Design the removable top cover of a box-shaped combat robot. We make one a year, and mass is very tight.

Datum: robot's centre, x right, y rear. The cover lies on the frame, which supports it along x = ±164. M8 screws enter the frame at (0 and ±84, −358), (±203, −358, −238, 0 and 238), (±289, ±115), (0 and ±84, 360), and two pillars inside it at (−101, −289) and (−101, −179).

Four round-shouldered tyres, 266 in diameter, stand up past it at x = ±236 to ±350. Their axes are at y = ±238, 89 below the cover's underside. Armour tabs 38 wide, centred on y = ±115, reach in to x = ±341.5. Edge strips lie behind y = 346 outside x = ±175, and ahead of y = −346 outside x = ±264. The front armour stands against y = −378, as high as the cover's top. The cover's sides rest on frame tubes that begin at x = ±368. Behind the cover, the disc's lock pin, 14 across at (96, 390), is pulled out upward.

A power plug, 46 × 21 at (269, −73.5), is pulled out upward through the cover, and a charging socket at (258, −50) is used through it, as is its fuse at (283, −50). A power lamp at (304, −53) must be seen from above, and an aerial at (305, −73) must have no metal over it. An opponent may lie on top: 1,000 N.

Between the supports the cover spans 328 mm. The 1,000 N across a strip as wide as that gives 1,000 × 328 / 4 / (328 × 2.5² / 6) = 240 MPa in 2.5 mm sheet. Grade 2 titanium yields at about 275 MPa, so a load spread that wide just holds, at under 60% of steel's mass.

A flat laser-cut sheet suits a single piece. At the cover's height a tyre reaches 99 mm either side of its axle, so it starts at y = 139. The wheel openings begin at 131 and run out to the sides, with their inner edges at x = ±231, 5 mm from the tyres. Their inner corners have a 28 mm radius, which the tyres' round shoulders clear.

One oval, 96 × 48 mm at (268, −64), serves plug, socket, fuse, lamp and aerial. The 20 screw holes are 9 mm, and the outline stops 2 mm short of the tabs and strips.

Laser cutting leaves sharp edges, and hands reach through the oval. Every edge is therefore broken by 0.3 mm on both faces.

CAD program (build123d, mm):

```python
"""Top plate, in the robot's own x and y; its underside lies on z = 0."""

import math
from functools import cache
from build123d import *

M8_CLEAR = 9
EDGE_BREAK = 0.3  # chamfer on all cut edges, from both faces
HALF_L = 378
WALL_SCREW = 20
WELL_Y = 95
TUBE_X = 368
TUBE = 20
LID_T, ARMOUR_T, SIDE_T = 2.5, 4, 3
LID_X, LID_REAR, LID_WELL_X, LID_WELL_Y, LID_WELL_R = 372, 380, 231, 131, 28
LID_FRONT_TIP, LID_REAR_TIP = (262, 322), (254, 316)  # how far the tip reaches, and where it leaves the wheel opening
OVAL_AT, OVAL = (268, -64), (96, 48)
SCREW_RAIL_X = 203
SCREW_WELL_X = 289
SCREW_RAIL_YS = (-238, 0, 238)
SCREW_END_XS = (-84, 0, 84)
SCREW_END_Y, SCREW_WELL_Y, SCREW_BAR_Y = HALF_L - WALL_SCREW, WELL_Y + WALL_SCREW, 360
OPENING_X = 175
STRAP_T, STRAP_W, STRAP_TAB = 2.5, 38, 52
SIDE_X = TUBE_X + TUBE + SIDE_T + STRAP_T
REAR_STRIP_W = 36
SEAM = 2
PILLAR_X = 101
PILLAR_YS = (-289, -179)
PILLAR_AHEAD = 20  # the right rear pillar stands so much further forward; the cover is screwed to the two left pillars only
BOTH = (1, -1)


def drilled(*holes, plane=Plane.XY):
    """Circles: each argument is a diameter and its centres."""
    with BuildSketch(plane) as sketch:
        for diameter, centres in holes:
            with Locations(*centres):
                Circle(diameter / 2)
    return sketch.sketch


def mirrored(points):
    return [*points, *[(-x, y) for x, y in points if x]]


DECK_SCREWS = [*[(x, -SCREW_END_Y) for x in SCREW_END_XS], *mirrored([(SCREW_RAIL_X, y) for y in (-SCREW_END_Y, *SCREW_RAIL_YS)]),
               *mirrored([(SCREW_WELL_X, s * SCREW_WELL_Y) for s in BOTH])]
BAR_SCREWS = [(x, SCREW_BAR_Y) for x in SCREW_END_XS]
PILLARS = [*[(-PILLAR_X, y) for y in PILLAR_YS], (PILLAR_X, PILLAR_YS[0]), (PILLAR_X, PILLAR_YS[1] - PILLAR_AHEAD)]


def deck_outline():
    """Outline of the cover; the four wheel openings are open to the sides, and no armour tab lies over the cover."""
    step, tab = HALF_L + ARMOUR_T - REAR_STRIP_W - SEAM, (SIDE_X - STRAP_TAB - SEAM, SCREW_WELL_Y - STRAP_W / 2 - SEAM)
    wing = [(LID_WELL_X, LID_WELL_Y), (tab[0], LID_WELL_Y), tab, (LID_X, tab[1])]
    half = [(LID_FRONT_TIP[0], -HALF_L), (LID_FRONT_TIP[0], -HALF_L + 10), (LID_WELL_X, -LID_FRONT_TIP[1]), *[(x, -y) for x, y in wing],
            *reversed(wing), (LID_WELL_X, LID_REAR_TIP[1]), (LID_REAR_TIP[0], step), (OPENING_X - SEAM, step), (OPENING_X - SEAM, LID_REAR)]
    with BuildSketch() as deck:
        Polygon(*half, *[(-x, y) for x, y in reversed(half)], align=None)
        fillet(deck.vertices().filter_by(lambda v: math.isclose(abs(v.X), LID_WELL_X)), LID_WELL_R)
        fillet(deck.vertices().filter_by(lambda v: math.isclose(abs(v.X), tab[0])), SEAM)
    return deck.sketch


@cache
def make_top_plate():
    with BuildPart() as plate:
        extrude(deck_outline(), LID_T)
        with BuildSketch():
            with Locations(OVAL_AT):  # the power plug is pulled out, and the charger plugged in, through here
                SlotOverall(*OVAL)
        extrude(amount=LID_T, mode=Mode.SUBTRACT)
        extrude(drilled((M8_CLEAR, DECK_SCREWS + BAR_SCREWS + PILLARS[:2])), LID_T, mode=Mode.SUBTRACT)
        rims = plate.edges().group_by(Axis.Z)
        chamfer(rims[0] + rims[-1], EDGE_BREAK)  # hands reach through the oval
    return plate.part


result = make_top_plate()
```
